Carries a steering servo's works; z is from its base, y from its middle toward the output.

- Covers: 20.2 x 40.5 mm, joints at z 4.2 and 26.2, the upper closely located; a 0.6 mm seal cord in each, the lower one round a tongue 0.8 mm high.
- Motor: 16 x 18 mm, face at z 20.6, y -10.2; boss 4.7 x 1.5 mm; 3.5 mm pinion on a shaft up to z 24.7.
- Gear pins, 1.5 mm: y -1.2 from z 20.9; y -10.2 from z 26.9, inside a gear hollow 7.1 mm wide.
- First gear: 15.6 mm across, z 23.0 to 24.2, recess 3.2 mm; fitted before the first pin.
- Output bearing: bore 6 mm, y 9.9, z 27.0 to 29.5, 88 N; inside a wheel 17.3 mm across, underside at z 27.0.
- Sensor: 11 mm square, top z 20.1, pilot 5 x 2 mm, 3.5 mm shaft through that bearing; ear with its top at z 17.4, held by a 2 x 6 mm screw at y 2.2.
- Board: 17.4 mm wide, top at z 11.7.
- Lead: output end, z 6.5, in a rubber grommet with a 6.8 x 4.4 mm neck.
- Four 1.7 mm screws on 14.6 x 34.9 mm.
- Outdoors; 200,000 a year.

Every shaft line starts here, so I want one stiff piece: PA6-GF30, injection moulded and cored from both sides to a 1.2 mm deck.

The second pin stands above the motor pinion, so a bridge arches over the pinion. One side is open for the first gear, which is tilted in. A 3 mm boss centres that gear until its pin arrives. The pin seats are 1.485 mm, a light press.

The motor's boss sits in a 4.72 mm bore, and three ribs and a partition surround its can. The output bearing slides onto a 5.98 mm journal, bored for the sensor's shaft. At the deck, 88 N x 5.65 mm over about 30 mm³ gives 17 MPa.

A register 1.8 mm high and 0.8 mm thick locates the upper cover. It drops to 0.6 mm where the output wheel passes over. The screw holes taper both ways from a 1.9 mm waist, so that the long core pins draw.

The part in CadQuery (millimetres):

```python
"""Middle case.  Origin: middle of the lower seam."""

import math
import cadquery as cq

CASE_W, CASE_L, CORNER_R = 20.2, 40.5, 1.0
LOW_SEAM = 4.2
TOP_SEAM = 26.2
SEAM_STEP = 0.15  # the middle case stands proud of the bottom cover; its draft brings it flush with the top cover
WALL, FLOOR = 1.1, 1.2
DRAFT, SHORT_DRAFT, SHUT_OFF = 0.5, 1.0, 3.0  # degrees on tall walls, short walls, and where the mould shuts on itself
LEAD_IN = 0.3
OUTPUT_Y = 9.9
OUTPUT_CENTRES, MOTOR_CENTRES = 11.1, 9.0  # from the middle pin
MIDDLE_Y = OUTPUT_Y - OUTPUT_CENTRES
MOTOR_Y = MIDDLE_Y - MOTOR_CENTRES  # motor and far pin
SCREW_X, SCREW_Y = 14.6, 34.9
SCREW_HOLE = 1.9
SCREW_WAIST_Z = 24.5
COLUMN_R = 1.9
REGISTER_H = 1.8
REGISTER_T = 0.8
REGISTER_PLAY = 0.03
REGISTER_LOW, REGISTER_NOTCH = 0.6, 7.0  # its height and its notches where the output wheel passes over it
TONGUE_H = 0.8
TONGUE_PLAY = 0.1
TONGUE_INSET = WALL + REGISTER_PLAY
GROOVE_W = 0.7
GROOVE_H = 0.48
PIN_SEAT = 1.485
PIN_CHAMFER = 0.15
END_PLAY, THRUST_D = 0.1, 3.6  # play at each thrust face
DECK = 22.6
GEAR_1_Z = 23.0
NEST_D = 3.0
NEST_H = 0.5
MIDDLE_PIN_Z = 20.9
FAR_PIN_Z = 26.9
BRIDGE_R, BRIDGE_BORE, BRIDGE_ROOF, BRIDGE_TOP, BRIDGE_POST = 3.3, 4.4, 25.7, 27.1, 29.2
GEAR_1_ROOM, OUTPUT_ROOM = 8.1, 8.85  # radii kept free round the middle pin and the output
BEARING_BORE = 6.0
BEARING_W = 2.5
INNER_RING_D = 7.2
JOURNAL_PLAY = 0.02
OUTPUT_Z = 27.0
MOTOR_Z = 20.6
MOTOR_D = 16.0
MOTOR_EDGE = 0.5
MOTOR_BOSS_D, MOTOR_BOSS_H, MOTOR_BOSS_PLAY, MOTOR_PLAY = 4.7, 1.5, 0.02, 0.05
POT_Z, POT_W, POT_H, POT_PILOT_D, POT_PILOT_H, POT_PLAY, POT_SEAT_D = 15.6, 11.0, 4.5, 5.0, 2.0, 0.05, 7.4
POT_SHAFT_D = 3.5
POT_EAR = 7.7
POT_EAR_T = 1.8
POT_SCREW_D = 2.0
POT_SCREW_L = 6.0
POT_SCREW_PILOT = 1.7
BOARD_Z = 10.7
BOARD_T = 1.0
LEDGE_X, LEDGE_YS, RIB = 7.6, (0.4, 13.8), 1.0
PARTITION_Y, PARTITION_T, PARTITION_Z = -1.7, 1.2, 9.0
NOTCH_W, NOTCH_H = 6.4, 4.0


def at(z, y=0.0):
    """The horizontal workplane at height z, centred on y."""
    return cq.Workplane("XY", origin=(0, y, z - LOW_SEAM))


def rounded(width, length, radius):
    return cq.Sketch().rect(width, length).vertices().fillet(radius)


def rim(inset):
    """The case's outline moved in by inset; its corners are concentric with the screws."""
    return rounded(CASE_W - 2 * inset, CASE_L - 2 * inset, (CASE_W - SCREW_X) / 2 - inset)


def room(plane, inset, r=COLUMN_R):
    """The space between the walls and the four screw columns."""
    x, y = CASE_W / 2 - inset, CASE_L / 2 - inset
    sx, sy = SCREW_X / 2, SCREW_Y / 2
    h = r * math.sqrt(0.5)
    return (
        plane.moveTo(x, r - sy)
        .lineTo(x, sy - r)
        .lineTo(sx, sy - r)
        .threePointArc((sx - h, sy - h), (sx - r, sy))
        .lineTo(sx - r, y)
        .lineTo(r - sx, y)
        .lineTo(r - sx, sy)
        .threePointArc((h - sx, sy - h), (-sx, sy - r))
        .lineTo(-x, sy - r)
        .lineTo(-x, r - sy)
        .lineTo(-sx, r - sy)
        .threePointArc((h - sx, h - sy), (r - sx, -sy))
        .lineTo(r - sx, -y)
        .lineTo(sx - r, -y)
        .lineTo(sx - r, -sy)
        .threePointArc((sx - h, h - sy), (sx, r - sy))
        .close()
    )


def drafted_room(inset, mouth, end):
    """The room from its mouth to its end, where the draft has narrowed it."""
    lean = abs(end - mouth) * math.tan(math.radians(DRAFT))
    wide = room(at(mouth), inset)
    return room(wide.workplane(offset=end - mouth), inset + lean, COLUMN_R + lean).loft(ruled=True)


def round_about(y, points):
    """A half section (radius, height from the bottom of the servo), revolved about the upright axis at y."""
    half = [(r, z - LOW_SEAM) for r, z in points]
    return cq.Workplane("XZ", origin=(0, y, 0)).polyline(half).close().revolve(360, (0, 0), (0, 1))


under = DECK - FLOOR
case = (
    at(LOW_SEAM)
    .placeSketch(rounded(CASE_W + 2 * SEAM_STEP, CASE_L + 2 * SEAM_STEP, CORNER_R + SEAM_STEP))
    .extrude(TOP_SEAM - LOW_SEAM, taper=DRAFT)
)
register = at(TOP_SEAM).placeSketch(rim(TONGUE_INSET)).extrude(REGISTER_H).faces(">Z").edges().chamfer(LEAD_IN)
case = case.union(register)

# Gear well above the deck, with the register cut down at the corners and under the output wheel; bay, tongue rebate and seal rebate below it
case = case.cut(drafted_room(TONGUE_INSET + REGISTER_T, TOP_SEAM + REGISTER_H, DECK))
corner_r, reach = COLUMN_R + 0.1, 4.0
corners = (
    at(TOP_SEAM + TONGUE_H)
    .rarray(SCREW_X + reach, SCREW_Y + reach, 2, 2)
    .rect(reach + 2 * corner_r, reach + 2 * corner_r)
    .extrude(REGISTER_H)
    .edges("|Z")
    .fillet(corner_r)
)
case = case.cut(corners)
wheel = at(TOP_SEAM + REGISTER_LOW, OUTPUT_Y)
case = (
    case.cut(wheel.circle(OUTPUT_ROOM).extrude(REGISTER_H))
    .cut(at(TOP_SEAM + REGISTER_LOW, OUTPUT_Y).rect(CASE_W, REGISTER_NOTCH).extrude(REGISTER_H))
    .cut(at(TOP_SEAM + REGISTER_LOW, OUTPUT_Y).rect(REGISTER_NOTCH, CASE_W).extrude(REGISTER_H))
)
case = (
    case.cut(drafted_room(WALL, LOW_SEAM + TONGUE_H, under))
    .cut(at(LOW_SEAM).placeSketch(rim(TONGUE_INSET - TONGUE_PLAY)).extrude(TONGUE_H))
    .cut(at(LOW_SEAM).placeSketch(rim(TONGUE_INSET - GROOVE_W)).extrude(GROOVE_H))
)

# Motor pocket: partition, three ribs, a seat for the motor's face, and the foot of the middle pin's seat
inside_w, inside_l = CASE_W - 2 * WALL + 0.6, CASE_L - 2 * WALL + 0.6
for y, width, length in (
    (PARTITION_Y, inside_w, PARTITION_T + 0.2),
    (MOTOR_Y, inside_w, PARTITION_T),
    (PARTITION_T - inside_l / 2, PARTITION_T, 2 * PARTITION_T),
):
    case = case.union(at(under, y).rect(width, length).extrude(PARTITION_Z - under, taper=DRAFT))
case = case.union(at(under, MOTOR_Y).circle(MOTOR_BOSS_D / 2 + 2).extrude(MOTOR_Z - under))
case = case.union(at(under, MIDDLE_Y).circle(THRUST_D / 2).extrude(MIDDLE_PIN_Z - RIB - under))
pocket_r, corner = MOTOR_D / 2 + MOTOR_PLAY, MOTOR_EDGE - MOTOR_PLAY
mouth_r = pocket_r + (MOTOR_Z - corner - PARTITION_Z) * math.tan(math.radians(DRAFT))
pocket = [(0, MOTOR_Z), (pocket_r - corner, MOTOR_Z), (pocket_r, MOTOR_Z - corner), (mouth_r, PARTITION_Z), (0, PARTITION_Z)]
case = case.cut(round_about(MOTOR_Y, pocket))

# Bridge with its side window, and the bore that centres the motor
lean = math.tan(math.radians(SHUT_OFF)) * (BRIDGE_TOP - DECK)
bridge = [(0, DECK), (BRIDGE_R, DECK), (BRIDGE_R - lean, BRIDGE_TOP), (THRUST_D / 2, BRIDGE_TOP), (THRUST_D / 2, BRIDGE_POST), (0, BRIDGE_POST)]
case = case.union(round_about(MOTOR_Y, bridge))
boss_r = (MOTOR_BOSS_D + MOTOR_BOSS_PLAY) / 2
bore = [(0, MOTOR_Z), (boss_r + LEAD_IN, MOTOR_Z), (boss_r, MOTOR_Z + LEAD_IN), (boss_r, MOTOR_Z + MOTOR_BOSS_H + 0.1), (BRIDGE_BORE / 2, DECK), (BRIDGE_BORE / 2 - 0.1, BRIDGE_ROOF), (0, BRIDGE_ROOF)]
case = case.cut(round_about(MOTOR_Y, bore))
# Where gear 1 reaches under the bridge
window = (
    at(MOTOR_Z, MOTOR_Y)
    .circle(BRIDGE_R + 0.2)
    .extrude(BRIDGE_ROOF - MOTOR_Z, taper=DRAFT)
    .intersect(at(MOTOR_Z, MIDDLE_Y).circle(GEAR_1_ROOM).extrude(BRIDGE_ROOF - MOTOR_Z, taper=DRAFT))
)
case = case.cut(window)

# Seats of the gear pins; gear 1 nests on the boss of the middle one
nest_top = GEAR_1_Z + NEST_H - END_PLAY
case = case.union(at(DECK, MIDDLE_Y).circle(NEST_D / 2).extrude(nest_top - DECK))
for y, face, floor in ((MIDDLE_Y, nest_top, MIDDLE_PIN_Z), (MOTOR_Y, BRIDGE_POST, FAR_PIN_Z)):
    pin_r = PIN_SEAT / 2
    pin = [(0, face), (pin_r + PIN_CHAMFER, face), (pin_r, face - PIN_CHAMFER), (pin_r, floor), (0, floor)]
    case = case.cut(round_about(y, pin))

# Output boss: shoulder and journal for the lower bearing, braced to the side walls
shoulder = (
    at(DECK, OUTPUT_Y)
    .circle(INNER_RING_D / 2)
    .extrude(OUTPUT_Z - DECK, taper=DRAFT)
    .cut(at(DECK, MIDDLE_Y).circle(GEAR_1_ROOM - 0.05).extrude(OUTPUT_Z - DECK, taper=-DRAFT))
)
brace = at(DECK, OUTPUT_Y).rect(inside_w, RIB).extrude(FLOOR, taper=SHORT_DRAFT)
journal = (
    at(OUTPUT_Z, OUTPUT_Y)
    .circle((BEARING_BORE - JOURNAL_PLAY) / 2)
    .extrude(BEARING_W - END_PLAY)
    .faces(">Z")
    .edges()
    .chamfer(LEAD_IN)
)
case = case.union(shoulder).union(brace).union(journal)

# Potentiometer: a seat with a bore for its pilot, two ribs that key its body, and a boss for its screw
seat, pilot_r, bore_r = POT_Z + POT_H, (POT_PILOT_D + POT_PLAY) / 2, POT_SHAFT_D / 2 + 0.15
case = case.union(at(under, OUTPUT_Y).circle(POT_SEAT_D / 2).extrude(seat - under))
bore = [(0, seat), (pilot_r + LEAD_IN, seat), (pilot_r, seat + LEAD_IN), (pilot_r, seat + POT_PILOT_H + 0.1), (bore_r + 0.1, DECK + 0.1), (bore_r, OUTPUT_Z + BEARING_W), (0, OUTPUT_Z + BEARING_W)]
case = case.cut(round_about(OUTPUT_Y, bore))
keys = (
    at(under, OUTPUT_Y)
    .rarray(POT_W + RIB + 0.1, 1, 2, 1)
    .rect(RIB, POT_W / 2)
    .extrude(seat - POT_H / 2 - under, taper=SHORT_DRAFT)
)
screw_boss = at(under, OUTPUT_Y - POT_EAR).circle(POT_SCREW_D).extrude(POT_Z + POT_EAR_T - under, taper=SHORT_DRAFT)
screw_pilot = at(POT_Z + POT_EAR_T, OUTPUT_Y - POT_EAR).circle(POT_SCREW_PILOT / 2).extrude(POT_SCREW_L - POT_EAR_T + 0.5)
case = case.union(keys).union(screw_boss).cut(screw_pilot)

# Ledges for the board
ledge_x = (inside_w / 2 + LEDGE_X) / 2
ledges = (
    at(under)
    .pushPoints([(x, y) for y in LEDGE_YS for x in (-ledge_x, ledge_x)])
    .rect(inside_w / 2 - LEDGE_X, RIB + 0.1)
    .extrude(BOARD_Z + BOARD_T - under, taper=DRAFT)
)
case = case.union(ledges)

# Notch for the grommet, and the screw holes
case = case.cut(at(LOW_SEAM, CASE_L / 2 - WALL / 2).rect(NOTCH_W, 2 * WALL).extrude(NOTCH_H, taper=SHUT_OFF))
for end in (LOW_SEAM, TOP_SEAM + TONGUE_H):
    holes = (
        at(SCREW_WAIST_Z)
        .rarray(SCREW_X, SCREW_Y, 2, 2)
        .circle(SCREW_HOLE / 2)
        .extrude(end - SCREW_WAIST_Z, taper=-DRAFT)
    )
    case = case.cut(holes)

result = case
```
